A depth camera has to ride on a robot arm's tool and watch the suction cup meet a carton. From the tool flange, with z along the tool in mm, a round adapter 66 across reaches from z = 0 to 50 and has two M4 threads on its top line, at z = 8 and 20. The cup is 20 across, and its tip is on the axis at z = 244. A thumb screw stands out of the tool at z = 115, 10° off the same top line; its head is 16 across and ends 39 mm from the axis. The camera is 42 x 42 x 23, weighs 60 g and has two M3 threads in each of two opposite sides, 30 apart and 2 mm behind the middle of its 23 mm depth. The camera's lead and heat must get out. 100 a year.

The camera's position comes first. I centre it 62 mm above the axis at z = 30 and tilt it down by 15°. Its line of sight then crosses the axis 62 / tan 15° = 231 mm further on, at z = 261, just past the cup's tip, where the carton's face is.

The view isn't free yet. At z = 115 that line runs 39.2 mm above the axis, and the thumb screw's head reaches 39 / cos 10° = 39.6 mm there. At the cup's tip the head's shadow ends 62 - (62 - 39.6) x 214 / 85 = 5.6 mm above the axis. The cup's upper rim, at 10 mm, is seen over it, but on the screw's side it hides much of the carton beside and below the cup. I ask the tool's designer to move the thumb screw to the underside, 10° off the bottom line, where its head is below the axis and out of the view. The hood needs no change for it.

The threads are in the camera's sides, so two 3 mm cheeks hold it, 42.4 mm apart, with a saddle between them that fits the adapter. The saddle is 4 mm thick over its top line, and two M4 screws go through it. Front, back and top stay open for view, lead and air. The cheeks' outline is rounded and ends 87 mm above the axis. A powder print can come out 0.3 mm tight, and a gap of just 42 mm would then pinch the camera. At 42.4 mm it still has 0.1 mm of play, and the M3 screws draw the cheeks in.

A curved saddle with tilted holes is awkward in sheet and cheap in powder printing, which also needs no mould. The camera covers one of the M4 screws, so the hood goes on first and the camera after it.

The model, in CadQuery:

```python
"""Camera hood. z runs along the tool from its flange, and up from the axis is -x."""

import cadquery as cq

PRINT_WALL = 3
CLEARANCE = {2: 2.4, 2.5: 2.9, 3: 3.4, 4: 4.5, 5: 5.5, 6: 6.6, 8: 9}
UP = (0, 0, 1)
ADAPTER_D = 66
HOOD = ((-5, 26), (-5, 42), (5, 77), (26, 88), (43, 82), (51, 60), (42, 26))  # along the tool, above it
CAMERA, CAMERA_AT, CAMERA_TILT = (42, 42, 23), (30, 62), 15
CAMERA_PLAY = 0.4  # between the cheeks, as a powder print can come out 0.3 tight
HOOD_SCREW_Z = (8, 20)
HOOD_FLOOR = 37

CAMERA_SCREWS = [(x, -2) for x in (-15, 15)]
HOOD_SCREWS = [(0, z) for z in HOOD_SCREW_Z]

half = (CAMERA[1] + CAMERA_PLAY) / 2

hood = (
    cq.Workplane(cq.Plane(origin=(0, half + PRINT_WALL, 0), xDir=UP, normal=(0, -1, 0)))
    .polyline(HOOD)
    .close()
    .extrude(2 * (half + PRINT_WALL))
    .edges("|Y")
    .filter(lambda e: e.Center().x < -HOOD_FLOOR)
    .fillet(8)
)

camera_space = (
    cq.Workplane("XY")
    .box(100 - HOOD_FLOOR, 2 * half, 90, centered=(False, True, False))
    .translate((-100, 0, -20))
)
adapter = cq.Workplane("XY").cylinder(200, ADAPTER_D / 2)

hood_screws = (
    cq.Workplane("YZ", origin=(-HOOD_FLOOR, 0, 0))
    .pushPoints(HOOD_SCREWS)
    .circle(CLEARANCE[4] / 2)
    .extrude(6)
)
camera_screws = (
    cq.Workplane("XZ", origin=(-CAMERA_AT[1], 0, CAMERA_AT[0]))
    .transformed(rotate=(0, 0, -CAMERA_TILT))
    .pushPoints(CAMERA_SCREWS)
    .circle(CLEARANCE[3] / 2)
    .extrude(CAMERA[1] / 2 + PRINT_WALL + CAMERA_PLAY, both=True)
)

result = hood.cut(camera_space).cut(adapter).cut(hood_screws).cut(camera_screws)
```
